The deck that closes a furnace's lining and carries its retort lies on a ledge inside the casing. Each piece makes half of that ledge.

Sizes are from the furnace's axis and the shop floor:
- The casing is rolled plate, 1987.3 mm in bore, and not perfectly round.
- The deck is 12.7 mm thick and 1973.3 mm across, with its underside at 1627.3 mm. It has twelve 14 mm holes at radius 965 mm, 30° apart, and must come off again.
- At the middle of each half, midway between two holes, a casing rib sends up a tab, 9.53 mm thick and 30 mm deep from the wall, to 6.35 mm under the deck. The rib stands 215 mm high under the ledge, backs a lifting lug outside and leads its moment into the ledge. The furnace weighs 46 kN and hangs by two such lugs, whose eyes are 34 mm off the casing.
- Fibre lining lies directly below and is in place first, so nothing can be reached from underneath.
- Roof boards reach radius 884 mm.
- Deck, retort, load and lid weigh 26.5 kN together.

Fifty a year.

The ledge must go into an uneven casing over a finished lining, and then hold a removable deck. A full ring that fitted the bore closely wouldn't pass a casing that is out of round. So each half stops 3 mm short of the diameter. The two can be sprung outward against the wall and welded from above, in the 7 mm that the deck leaves free. The deck's holes leave an M12 bolt only 1 mm each way, so both halves are bolted to the deck while they are tacked; where the casing strays further, the weld bridges the gap or the rim is ground back.

It is laser-cut S235, 12.7 mm thick, from radius 940 to 993.5 mm. The deck's load doesn't set the thickness: 26,500 / (π × 1987) = 4.2 N/mm at the inner edge, 53.5 mm out, gives 4.2 × 53.5 × 6 / 12.7² = 8 MPa. Lifting asks more: each lug's 23,000 N pushes the ledge inward with about 23,000 × 34 / 215 = 3,600 N. Between the nearest deck bolts, 500 mm apart, that makes 3,600 × 500 / 4 = 450,000 N·mm. At the notch the ledge is whole plate for 23.5 mm of its depth, and 6.35 mm of weld over the tab for the other 30 mm. Counted as only 6.35 mm thick over all 53.5 mm, it takes this at 450,000 × 6 / (6.35 × 53.5²) = 149 MPa without the casing's help, under the 235 MPa of S235. So the furnace is lifted only with its deck bolted on, and from a spreader beam, as slanting slings would pull the lugs inward too. The threads need the depth: no nut can be held underneath, so six M12 holes are tapped in each half, with about one diameter of thread.

A 9.83 mm notch takes the rib's tab, with room for weld over it. Paint is kept out of the threads.

CAD program (OpenSCAD, mm):

```openscad
// Deck ledge. One half, which is sprung out against the shell. The notch takes the tab of a lug's rib, and is filled with weld from above. The furnace's axis is z, and z = 0 is the ledge's underside, 1614.6 mm above the shop floor.

$fn = 96;
RING_FN = 720;  // facets of the ring's large circles

T6 = 6.35;
T10 = 9.53;
T13 = 12.7;
FIT_UP = 0.3;  // play on a cut, drawn or turned diameter that is welded
ROLLED_PLAY = 3;  // beside rolled plate, whose girth and roundness stray
SHELL_D = 2000;
SHELL_BORE = SHELL_D - 2 * T6;
LEDGE_BORE = 1880;
DECK_BOLT_R = 965;
DECK_BOLTS = 12;
DECK_BOLT_AZ = 15;
DECK_HOLE_D = 12;
LUG_RIB_TAB = 30;

module circle_of(r, count, start = 0) {
    for (k = [0 : count - 1])
        rotate(start + k * 360 / count)
            translate([r, 0])
                children();
}

module ring(outside, bore) {
    difference() {
        circle(d = outside, $fn = RING_FN);
        circle(d = bore, $fn = RING_FN);
    }
}

module deck_ledge() {
    linear_extrude(height = T13)
        difference() {
            intersection() {
                ring(SHELL_BORE - FIT_UP, LEDGE_BORE);
                translate([ROLLED_PLAY, -SHELL_D / 2])
                    square([SHELL_D / 2, SHELL_D]);
            }

            circle_of(DECK_BOLT_R, DECK_BOLTS, DECK_BOLT_AZ)
                circle(d = DECK_HOLE_D);

            // notch for the tab of the lug's rib
            translate([(SHELL_BORE - FIT_UP) / 2 - LUG_RIB_TAB, -(T10 + FIT_UP) / 2])
                square([2 * LUG_RIB_TAB, T10 + FIT_UP]);
        }
}

deck_ledge();
```
